If a pipe crawler jams, the operator pulls it out by its tether. This part fastens the tether to the rear cap of the body and keeps all pull off the electrical leads.

- Mounting, on the body's axis: a three-sided recess in the cap, 2.3 mm from axis to flat, with 1.5 mm corners, 2 mm deep. An M3 × 6 screw comes through its 2 mm floor.
- A rubber washer and a circuit board lie on the cap, 1.8 mm together when squeezed. The part passes through both and holds them down.
- Sockets on that board stand 6.3 mm from the axis.
- Tether: two leads in a rubber sleeve 4.4 mm wide and 3.2 mm high, to be squeezed by a flat saddle on two M2 screws 8 mm apart.
- The tether's aramid core, 0.5 mm thick, is tied on ahead of the sleeve. It takes 100 N and must not chafe.
- Dry surroundings; 5 a year.

Pull and grip are kept apart: the core takes the 100 N, and the saddle only steadies the leads. Both sit on one round body of 6061, 12 mm across, which clears the sockets by 0.3 mm. It is turned, then milled for the key on its end and the deck on its side.

The key is 3.8 mm long, so it passes through board and washer and stands on the recess's floor. The M3 screw has 4 mm of thread in it. An 8 mm neck presses on the board.

From 3.5 mm up, the body is cut flat. A channel 4.4 mm wide and 2.6 mm deep takes the sleeve, which the saddle squeezes by 0.6 mm. The saddle's two M2 threads lie beside the channel, with 0.8 mm of wall between.

The core goes through a 2 mm eye in the channel's floor and round the body to its knot. Both mouths are countersunk against chafing. On its way round, the core also crosses the deck's outer edge and the channel's edge; left sharp, both could cut it under load. So these edges are rounded to 0.5 mm on both sides of the channel, from 5.7 mm up, where the channel's round end turns into straight sides, to 12 mm, where the sleeve begins. The eye lies 7 mm up and the pull draws the core toward the sleeve, so it crosses them within that length. Under the saddle the edges stay square, which keeps the full wall beside the threads. The weakest section is the key round its M3 thread: on about 15 mm², 100 N make 7 MPa.

The part in CadQuery (millimetres):

```python
"""Tether clamp. The leads lie in a channel under the saddle; the tether's aramid core is tied through the eye ahead of it."""

import math
import cadquery as cq

THREAD_PITCH = {1.6: 0.35, 2: 0.4, 3: 0.5}
SET_SCREW = 2
CENTRE_SCREW = 3
EDGE, LEAD_IN = 0.2, 0.3
RUNNING = 0.03
BODY_L = 62
CAP_OUT = BODY_L / 2
KEY_R, KEY_CORNER, KEY_DEPTH = 2.3, 1.5, 2  # the cap's three-sided recess, which clocks the clamp
KEY_THREAD_L, KEY_DRILL_L = 4.8, 5.6
NECK_D = 8
SEAT_NECK_L = 0.7
CORD_EYE_D = 2
CORE_EDGE_R = 0.5  # on the edges that the aramid core crosses
POWER_LEAD_D, SIGNAL_LEAD_D = 1.2, 1.6
ANCHOR_D, ANCHOR_L, DECK_Z, EYE_Z = 12, 18, 3.5, 7  # the tether's clamp
GRIP_WALL = 0.8
CHANNEL_H = 2.6
SADDLE_W = 5
SADDLE_SCREW_X = 4
CHANNEL_W = POWER_LEAD_D + SIGNAL_LEAD_D + 2 * GRIP_WALL
THIN_BOARD_T = 0.8
WASHER_ROOM = 1
CABLE_BOARD_Y = CAP_OUT + WASHER_ROOM
SEAT_Y = CABLE_BOARD_Y + THIN_BOARD_T
SEAT_KEY_L = KEY_DEPTH + SEAT_Y - CAP_OUT


def core(thread):
    return thread - THREAD_PITCH[thread]


def turned(profile):
    """A solid of revolution about Z from (diameter, z) corners."""
    return (
        cq.Workplane("XZ")
        .polyline([(d / 2, z) for d, z in profile])
        .close()
        .revolve(360, (0, 0), (0, 1))
    )


def tapped_hole(thread, thread_l, drill_l):
    """The room of a blind tapped hole, from its mouth on z = 0 upward."""
    point = core(thread) / 2 / math.tan(math.radians(59))
    return turned([(0, 0), (thread, 0), (thread, thread_l), (core(thread), thread_l), (core(thread), drill_l), (0, drill_l + point)])


def triangle(inradius, corner, length):
    """A three-sided bar with round corners, from z = 0 downward."""
    return (
        cq.Workplane("XY")
        .polygon(3, 4 * inradius)
        .extrude(-length)
        .edges("|Z")
        .fillet(corner)
        .rotate((0, 0, 0), (0, 0, 1), -90)
    )


def keyed(profile, key_l, thread_l=KEY_THREAD_L, drill_l=KEY_DRILL_L):
    """A turned piece that stands on z = 0, with a key below it that goes into a cap's recess and takes the centre screw."""
    return (
        turned([(0, 0), *profile, (0, profile[-1][1])])
        .union(triangle(KEY_R - RUNNING, KEY_CORNER - RUNNING, key_l))
        .cut(tapped_hole(CENTRE_SCREW, thread_l, drill_l).translate((0, 0, -key_l)))
    )


DECK = cq.Workplane("XZ", origin=(0, -CHANNEL_H / 2, 0))  # it faces a corner of the key; its Y is the clamp's Z
SADDLE_Z, GRIP_Z = ANCHOR_L - SADDLE_W / 2 - 2 * EDGE, ANCHOR_L - SADDLE_W - 1  # the sleeve begins at GRIP_Z
CHANNEL_Z = DECK_Z + CHANNEL_W / 2
SADDLE_HOLES = [(-SADDLE_SCREW_X, SADDLE_Z), (SADDLE_SCREW_X, SADDLE_Z)]
EYE_L = (ANCHOR_D - CHANNEL_H) / 2


def anchor_profile():
    return [(NECK_D, 0), (NECK_D, SEAT_NECK_L), (ANCHOR_D, SEAT_NECK_L), (ANCHOR_D, ANCHOR_L - 2 * EDGE), (ANCHOR_D - 4 * EDGE, ANCHOR_L)]


def core_edge_cuts():
    """What is cut off the edges of deck and channel to round them where the core crosses."""
    reach = CORE_EDGE_R - 0.005  # from a round's centre to both its faces, so that it crosses them and doesn't just touch
    y, size = reach - CHANNEL_H / 2, 2 * CORE_EDGE_R
    inner, outer = CHANNEL_W / 2 + reach, math.sqrt((ANCHOR_D / 2 - reach) ** 2 - y ** 2)
    length = GRIP_Z - CHANNEL_Z
    plane = cq.Plane.named("XY", origin=(0, 0, CHANNEL_Z))
    cuts = cq.Workplane(plane)
    for way in (-1, 1):
        cuts = cuts.polyline([(way * inner, y), (way * (inner - size), y), (way * (inner - size), y - size), (way * inner, y - size)]).close()
        cuts = cuts.polyline([(way * outer, y), (1.2 * way * outer, 1.2 * y), (1.2 * way * outer, y - size), (way * outer, y - size)]).close()
    rounds = (
        cq.Workplane(plane)
        .pushPoints([(x, y) for x in (-outer, -inner, inner, outer)])
        .circle(CORE_EDGE_R)
        .extrude(length)
    )
    return cuts.extrude(length).cut(rounds)


above_deck = DECK.center(0, DECK_Z + ANCHOR_L / 2).rect(ANCHOR_D, ANCHOR_L).extrude(ANCHOR_D)
channel = (
    DECK.center(0, CHANNEL_Z + ANCHOR_L / 2)
    .slot2D(ANCHOR_L + CHANNEL_W, CHANNEL_W, 90)
    .extrude(-CHANNEL_H)
)

clamp = keyed(anchor_profile(), SEAT_KEY_L).cut(above_deck).cut(channel)
# The edges are round from the channel's round end to the sleeve
clamp = clamp.cut(core_edge_cuts())
# The eye, with a lead-in at both mouths
for mouth, point in (
    (cq.Workplane("XZ", origin=(0, CHANNEL_H / 2, 0)), (0, EYE_Z)),
    (cq.Workplane("ZX", origin=(0, ANCHOR_D / 2, 0)), (EYE_Z, 0)),
):
    clamp = (
        clamp.copyWorkplane(mouth)
        .pushPoints([point])
        .cskHole(CORD_EYE_D, CORD_EYE_D + 2 * LEAD_IN, 90, depth=EYE_L)
    )
clamp = (
    clamp.copyWorkplane(cq.Workplane("XZ", origin=(0, -CHANNEL_H / 2, 0)))
    .pushPoints(SADDLE_HOLES)
    .hole(SET_SCREW)
)

result = clamp
```
